Design the nose turret that shields a robotic mower's camera and lamps; 20,000 a year, in rain, sun and regular bumps. It comes up from below through an opening in the shell whose sides lean in by 4 degrees; at z 120 that opening is ±66 wide at x 392 and ±36 at x 495, with corners rounded to 8 mm, plus 0.4 mm of play (x forward from the drive axle, z up from the lawn). Shell bosses for 3.5 mm screws face down at (425, ±66, 163). A window of 41 × 48 mm looks forward at z 180, and a sealed camera box of 46 × 53 mm runs back from it to x 448. A separate cap covers the top, which slopes down forward by 7 degrees from z 220 at x 403, and its screw bosses, 6.8 mm thick, come down to z 204 at (430, ±20).

The camera box needs clear space behind the window, so the pod is an open-bottomed hood with 2.8 mm walls and nothing crossing its middle. PC-ABS takes the bumps, but sun makes a plain grade brittle, so the pod is moulded in a UV-stabilised one, coloured dark grey with carbon black, which stops the light close to the surface. The 4 degree lean of the walls doubles as generous draft for moulding upright.

Two 3 mm ears reach out under the shell's bosses. The screws go in from below and the shell hides them. The lower edge is stepped, high at the back and low at the front.

One slide forms the window's hole and its chamfer, which opens to about 45 × 52 mm at the face, so the pane lies sunk and protected from scrapes. The top is closed under the cap, with two cups that receive the cap's bosses. Their floors at z 204 have 4 mm holes for screws from inside.

The model, in CadQuery:

```python
"""Pod, moulded in UV-stabilised PC-ABS with carbon black."""

import math
import cadquery as cq

POD_PLAN, POD_BASE, POD_LEAN, POD_WALL = [(392, 66), (495, 36)], 120, 4, 2.8  # its plan at that height
POD_TOP = (403, 220)
POD_SLOPE = 7
POD_FOOT = [(370, 198), (402, 198), (413, 160), (452, 160), (478, 131), (520, 131)]
POD_EAR, POD_EAR_Z = (425, 66), 160
POD_CUP, POD_CUP_Z = (430, 20), 204
WINDOW_Z = 180
WINDOW_SIZE = (41, 48)
BEZEL = 2
DRAFT = 1
PANEL_COVE = 1.5
ROOT = 1


def oblong(length, width, radius, grow=0):
    """A rounded rectangle, grown all round."""
    return cq.Sketch().rect(length + 2 * grow, width + 2 * grow).vertices().fillet(radius + grow)


def turned(*points):
    """A solid about z from its half section (radius, z)."""
    return cq.Workplane("XZ").polyline(points).close().revolve(360, (0, 0), (0, 1))


def pod_hull(grow=0, top=None):
    """The pod's leaning walls, to the given distance over its sloping top."""
    corners = [(x, -y) for x, y in POD_PLAN] + POD_PLAN[::-1]
    base = cq.Workplane("XY", origin=(0, 0, POD_BASE)).polyline(corners).close()
    if grow:
        base = base.offset2D(grow, "intersection")
    hull = base.extrude(240 - POD_BASE, taper=POD_LEAN)
    hull = hull.edges().filter(lambda e: e.BoundingBox().zlen > 50).fillet(8 + grow)
    return hull if top is None else hull.intersect(pod_deck(top))


def pod_deck(lift):
    """All that lies under the sloping top, lifted by the given distance."""
    return (
        cq.Workplane("XY")
        .box(300, 200, 200 + lift, centered=False)
        .translate((-100, -100, -200))
        .rotate((0, 0, 0), (0, 1, 0), POD_SLOPE)
        .translate((POD_TOP[0], 0, POD_TOP[1]))
    )


# shell with its sloping top, open below the foot line
cavity = pod_hull(-POD_WALL, -POD_WALL).faces(">Z").edges().fillet(PANEL_COVE)
foot = (
    cq.Workplane("XZ")
    .polyline([*POD_FOOT, (POD_FOOT[-1][0], -100), (POD_FOOT[0][0], -100)])
    .close()
    .extrude(400, both=True)
)
pod = pod_hull(0, 0).faces(">Z").edges().fillet(2).cut(cavity).cut(foot)

# the window's hole with its chamfer
window = (
    cq.Workplane(cq.Plane(origin=(498, 0, WINDOW_Z), xDir=(0, 0, 1), normal=(-1, 0, 0)))
    .placeSketch(oblong(*WINDOW_SIZE[::-1], 7, 0.4))
    .extrude(18, taper=1.5)
)
lean = math.radians(POD_LEAN)
face = cq.Plane(
    origin=(POD_PLAN[1][0] - (WINDOW_Z - POD_BASE) * math.tan(lean), 0, WINDOW_Z),
    xDir=(-math.sin(lean), 0, math.cos(lean)),
    normal=(-math.cos(lean), 0, -math.sin(lean)),
)
bezel = (
    cq.Workplane(face)
    .workplane(offset=-1)
    .placeSketch(oblong(*WINDOW_SIZE[::-1], 7, BEZEL + 1))
    .extrude(1 + BEZEL + 0.4, taper=45)
)
pod = pod.cut(window).cut(bezel)

# screw ears
for side in (1, -1):
    x, y = POD_EAR
    ear = (
        cq.Workplane("XY", origin=(x, side * (y - 5), POD_EAR_Z))
        .placeSketch(oblong(13, 22, 4))
        .extrude(3, taper=DRAFT)
        .cut(pod_hull(-POD_WALL / 2))
    )
    hole = cq.Workplane("XY", origin=(x, side * y, 150)).circle(4 / 2).extrude(20)
    pod = pod.union(ear).cut(hole)

# screw cups in the top
cup_r = 12.6 / 2
cup_low = POD_CUP_Z - 2.5
cup = turned(
    (0, cup_low),
    (cup_r, cup_low),
    (cup_r + (230 - cup_low) * math.tan(math.radians(2)), 230),
    (0, 230),
)
bore = turned((0, 195), (2, 195), (2, POD_CUP_Z), (4, POD_CUP_Z), (4.8, 230), (0, 230))
for side in (1, -1):
    place = (POD_CUP[0], side * POD_CUP[1], 0)
    pod = pod.union(cup.translate(place).intersect(pod_deck(-1))).cut(bore.translate(place))

# the cups' roots under the top
pod = pod.edges(cq.selectors.BoxSelector((425, -25, 212), (435, 25, 215))).fillet(ROOT)

result = pod
```
